- Job: hinge pin at the foot of a platform leg. The leg rocks on it by up to 10° each way.
- Datum: middle of the pin's length.
- A fixed steel block, 57.8 mm wide, holds the pin in a 39.97 mm seat. An M8 set screw reaches the seat at the datum, from one side.
- A fork straddles the block, 110 mm over its outer faces. Each ear has a PTFE-lined bush of 40 mm bore; the ears' middles are 43 mm from the datum.
- Side load on the leg puts 20 kN on each bush, in opposite directions. The leg's downward load puts another 1.8 kN on each, both the same way.
- It must come out again for service. Dusty hall, no regular greasing.
- 150 a year.

The bushes need a hard, smooth surface and the block needs a pin that can't creep out. I turn it from 16MnCr5, case-harden it and grind it centreless to one diameter, 39.97 mm. That runs free in the 40 mm bushes and taps into the block, so no shoulder is needed.

Bending at the block's face is 21.8 kN × 14.1 mm = 307 N m, about 49 MPa, and only a little more inside the block.

The set screw bears on a flat 12 mm long and 1 mm deep at mid-length. The two bush loads oppose each other, so their bending passes through zero there and the flat costs no useful strength. Its ends stop the pin from sliding, and its inner corners are rounded to 0.5 mm because the skin is hard. The pin is 110 mm long, flush with the fork, with 1 mm chamfers to enter the bushes.

CAD program (build123d, mm):

```python
"""Pivot pin."""

from build123d import *

LEAD_IN = 0.5
PIVOT_W = 110
PIN_D = 40
PIN_SEAT = PIN_D - 0.03  # the pin runs in its bushes, and is tapped into the block
PIN_FLAT_AT, PIN_FLAT_L, ROOT_R = 19, 12, 0.5  # hardened roots are round


def stepped(start, *steps, bore=False):
    """Points (r, z) of a shaft or bore from its steps (diameter, up to z[, chamfer]), with each projecting corner chamfered."""
    way, points = -1 if bore else 1, []
    for k, (d, end, *size) in enumerate(steps):
        r, c = d / 2, size[0] if size else LEAD_IN
        low = c and (k == 0 or way * (r - steps[k - 1][0] / 2) > c)
        high = c and (k == len(steps) - 1 or way * (r - steps[k + 1][0] / 2) > c)
        points += [(r - way * c, start), (r, start + c)] if low else [(r, start)]
        points += [(r, end - c), (r - way * c, end)] if high else [(r, end)]
        start = end
    return points


def half_section(outside, inside=None):
    with BuildSketch(Plane.XZ) as section:
        Polygon(*outside, *(inside[::-1] if inside else [(0, outside[-1][1]), (0, outside[0][1])]), align=None)
    return section.sketch


with BuildPart() as pin:
    revolve(half_section(stepped(-PIVOT_W / 2, (PIN_SEAT, PIVOT_W / 2, 1))), Axis.Z)
    with BuildSketch(Plane.XZ):
        with Locations((-PIN_FLAT_AT, 0)):
            RectangleRounded(PIN_D, PIN_FLAT_L, ROOT_R, align=(Align.MAX, Align.CENTER))
    extrude(amount=PIN_D, both=True, mode=Mode.SUBTRACT)

result = pin.part
```
